- Propeller for the two rotors of a toy quadcopter that turn clockwise, seen from above. Heights count from the top face of the upper shaft bearing.
- Shaft: 3 mm, ending at 15.2 mm, with a 1.5 mm cross hole at 6.8 mm.
- A loose collar, 4.2 mm across, fills the shaft up to 3.2 mm.
- Spinner: 15.4 mm across, rests at 16 mm. Its 11.9 mm spigot reaches 2.8 mm down. Two legs, 2.8 mm wide, at radius 4.6 to 5.5 mm, hook outward 7.25 mm below its base.
- Keep within 120 mm radius, clear of guard and neighbouring rotor, and above the pod, whose top is at 2 mm.
- Lift 260 g at 4,300 rpm with about 47 mN m. Hover at about 140 g must be frugal.
- It will strike grass and furniture; users replace it with a small screwdriver.
- 40,000 a year.

Low hover power calls for the largest disc, so the blades reach 115 mm, 5 mm inside the limit. Two blades and the hub are one ABS injection moulding: light, tough enough for knocks and cheap to replace.

Each blade is 27 mm wide in plan at 35 mm radius and 15 mm at the tip. Its pitch falls from 24° at 30 mm to 14° at the tip, because the outer blade moves faster. Thickness runs from 2.6 mm at the root to 1.2 mm. The leading edge is 1 mm thick and blunt, and the tip corners are rounded.

A 7.5 mm neck under the hub takes a 1.4 mm cross screw through the shaft. Full torque loads it with 47 mN m / 3 mm = 16 N at each side of the shaft. The bore is closed above the shaft. A ring-shaped pocket takes the spinner's spigot, with two slots in its floor for the hooks.

CAD program (FreeCAD, mm):

```python
"""CW propeller. The top face of the upper shaft bearing is at z = 20."""

import math
import FreeCAD as App
import Part
from FreeCAD import Vector

DRAFT, PIN_DRAFT = math.tan(math.radians(0.8)), math.tan(math.radians(0.6))
SHAFT = 3
BLADE_ROWS = [(5, 4.2, 34.6, -4.2, 30.4, 2.6), (10, 5.6, 34.9, -7.2, 28.9, 2.3), (20, 8.6, 35.4, -12, 25.7, 2), (30, 11.6, 35.9, -14.5, 24.2, 1.8), (35, 12.6, 36.1, -14.8, 24, 1.7),
              (55, 11.4, 35.2, -13.4, 25.1, 1.5), (85, 9.4, 33.8, -10.4, 27, 1.3), (115, 7.4, 32.5, -7.4, 28.9, 1.2)]
BLADE_EDGE, CAMBER = 1, 0.045  # the leading edge is blunt, as on a toy
TRAILING_EDGE, TRAILING_BEVEL = 0.4, 1.6
TIP_CORNER = 3
HUB, HUB_NECK, HUB_BOTTOM, HUB_TOP, HUB_POCKET = 14.6, 23.5, 29, 36, 12
NECK, NECK_HEAD, NECK_TAIL = 7.5, 3.1, 5.2  # across; from the axis to the screw's head and to its tip
PROP_SCREW, PROP_SCREW_Z = 1.4, 26.8
BORE_END, BOSS_TOP, BORE_LAND = 35.6, 37, 2.9  # the hub bears on the shaft with a land on each side of the screw, and is shut above it
CLIP = (4.6, 5.5)
CLIP_HALF = 1.4
CLIP_BARB = 0.65


def block(x0, x1, y0, y1, z0, z1):
    return Part.makeBox(x1 - x0, y1 - y0, z1 - z0, Vector(x0, y0, z0))


def pin(at, z0, z1, d):
    return Part.makeCylinder(d / 2, z1 - z0, Vector(*at, z0))


def post(at, root, tip, d):
    """A drafted round that is d across at its tip."""
    length = abs(tip - root)
    return Part.makeCone(d / 2 + DRAFT * length, d / 2, length, Vector(*at, root), Vector(0, 0, tip - root))


def turned(profile):
    """A solid of revolution about z from (radius, z) points."""
    points = [Vector(r, 0, z) for r, z in profile]
    face = Part.Face(Part.makePolygon(points + points[:1]))
    return face.revolve(Vector(0, 0, 0), Vector(0, 0, 1), 360)


def rounded_taper(*levels):
    """A solid through (z, x0, x1, y0, y1, corner radius) levels."""
    wires = []
    for z, x0, x1, y0, y1, radius in levels:
        centres = [(x1 - radius, y1 - radius), (x0 + radius, y1 - radius), (x0 + radius, y0 + radius), (x1 - radius, y0 + radius)]
        arcs = [Part.makeCircle(radius, Vector(x, y, z), Vector(0, 0, 1), 90 * k, 90 * k + 90) for k, (x, y) in enumerate(centres)]
        edges = []
        for a, b in zip(arcs, arcs[1:] + arcs[:1]):
            edges += [a, Part.makeLine(a.valueAt(a.LastParameter), b.valueAt(b.FirstParameter))]
        wires.append(Part.Wire(edges))
    return Part.makeLoft(wires, True, True)


def row_at(rows, x):
    """The row at x, on smooth curves through the given rows that never overshoot them."""
    rates = [[(v - u) / (b[0] - a[0]) for u, v in zip(a, b)] for a, b in zip(rows, rows[1:])]
    slopes = [rates[0], *([2 * p * q / (p + q) if p * q > 0 else 0 for p, q in zip(a, b)] for a, b in zip(rates, rates[1:])), rates[-1]]
    k = max(sum(row[0] <= x for row in rows[:-1]) - 1, 0)
    h = rows[k + 1][0] - rows[k][0]
    t = (x - rows[k][0]) / h
    return [(1 + 2 * t) * (1 - t) ** 2 * a + t * (1 - t) ** 2 * h * p + t * t * (3 - 2 * t) * b + t * t * (t - 1) * h * q
            for a, b, p, q in zip(rows[k], rows[k + 1], slopes[k], slopes[k + 1])]


def steps(start, end, count):
    return [start + (end - start) * k / count for k in range(count + 1)]


def camber_point(row, s, lift=0):
    """A point on a blade's section: s runs from the trailing edge (0) to the leading edge (1)."""
    x, front_y, front_z, back_y, back_z, thick = row
    chord = front_y - back_y
    swell = max(s, 0) ** 1.5 * max(1 - s, 0) * 5.4
    edge = BLADE_EDGE if s else TRAILING_EDGE
    return Vector(x, back_y + chord * s, back_z + (front_z - back_z) * s + CAMBER * chord * 4 * s * (1 - s) + lift * (edge + (thick - edge) * swell) / 2)


def spline(points):
    curve = Part.BSplineCurve()
    curve.interpolate(Points=points, Parameters=[float(k) for k in range(len(points))])
    return curve.toShape()


BLADE_STATIONS = [row_at(BLADE_ROWS, x) for x in steps(BLADE_ROWS[0][0], BLADE_ROWS[-1][0], 22)]


def blade():
    sections = []
    for row in BLADE_STATIONS:
        top, under = ([camber_point(row, s, lift) for s in steps(TRAILING_BEVEL / (row[1] - row[3]), 1, 6)] for lift in (1, -1))
        tail = [under[0], camber_point(row, 0, -1), camber_point(row, 0, 1), top[0]]
        sections.append(Part.Wire([spline(top), Part.makeLine(top[-1], under[-1]), spline(under[::-1]),
                                   *(Part.makeLine(a, b) for a, b in zip(tail, tail[1:]))]))
    tip, front, _, back, _, _ = BLADE_ROWS[-1]
    corners = []
    for edge, side in ((front, 1), (back, -1)):
        x, y = tip + 0.1 - TIP_CORNER, edge + side * (0.6 - TIP_CORNER)
        corners.append(block(x, tip + 1, *sorted((y, y + 2 * side * TIP_CORNER)), 0, BOSS_TOP).cut(pin((x, y), 0, BOSS_TOP, 2 * TIP_CORNER)))
    return Part.makeLoft(sections, True, False, False, 8).cut(corners)


def prop_screw_hole():
    centre = Vector(0, 0, PROP_SCREW_Z)
    head = Part.makeCylinder((PROP_SCREW + 0.2) / 2, NECK, centre, Vector(0, -1, 0))
    return head.fuse(Part.makeCylinder(0.8 * PROP_SCREW / 2, NECK_TAIL + 0.1, centre, Vector(0, 1, 0)))


def both_sides(shape):
    return [shape, shape.rotated(Vector(0, 0, 0), Vector(0, 0, 1), 180)]


def make_ccw_propeller():
    r, waist, pocket, bore = HUB / 2, (HUB_BOTTOM + HUB_TOP) / 2, HUB_POCKET / 2, SHAFT / 2
    low, high = HUB_NECK + 0.3 + BORE_LAND, BORE_END - BORE_LAND
    mouth = bore + PIN_DRAFT * (high - low)
    propeller = turned([(0, HUB_BOTTOM), (r - 0.08, HUB_BOTTOM), (r, waist), (r - 0.08, HUB_TOP), (0, HUB_TOP)])
    propeller = propeller.fuse(rounded_taper(*((z, -NECK / 2 - lean, NECK / 2 + lean, -NECK_HEAD - lean, NECK_TAIL + lean, 2 + lean) for z, lean in ((HUB_NECK, 0), (HUB_BOTTOM + 0.5, 0.08)))))
    propeller = propeller.fuse(both_sides(blade())).removeSplitter()
    propeller = propeller.cut(turned([(3.1, HUB_BOTTOM + 1.5), (pocket - 0.1, HUB_BOTTOM + 1.5), (pocket + 0.02, HUB_TOP + 1), (2.95, HUB_TOP + 1)]))
    propeller = propeller.fuse(post((0, 0), HUB_TOP, BOSS_TOP, 5.8)).removeSplitter()
    propeller = propeller.cut(turned([(0, HUB_NECK), (mouth + 0.3, HUB_NECK), (mouth, HUB_NECK + 0.3), (mouth, low), (bore, high), (bore, BORE_END), (0, BORE_END)]))
    propeller = propeller.cut(prop_screw_hole())
    slot = block(CLIP[0] - CLIP_BARB, CLIP[1] + 0.15, -CLIP_HALF - 0.25, CLIP_HALF + 0.25, HUB_BOTTOM, HUB_BOTTOM + 2)
    return propeller.cut(both_sides(slot))


result = make_ccw_propeller().mirror(Vector(0, 0, 0), Vector(1, 0, 0))
Part.show(result)
```
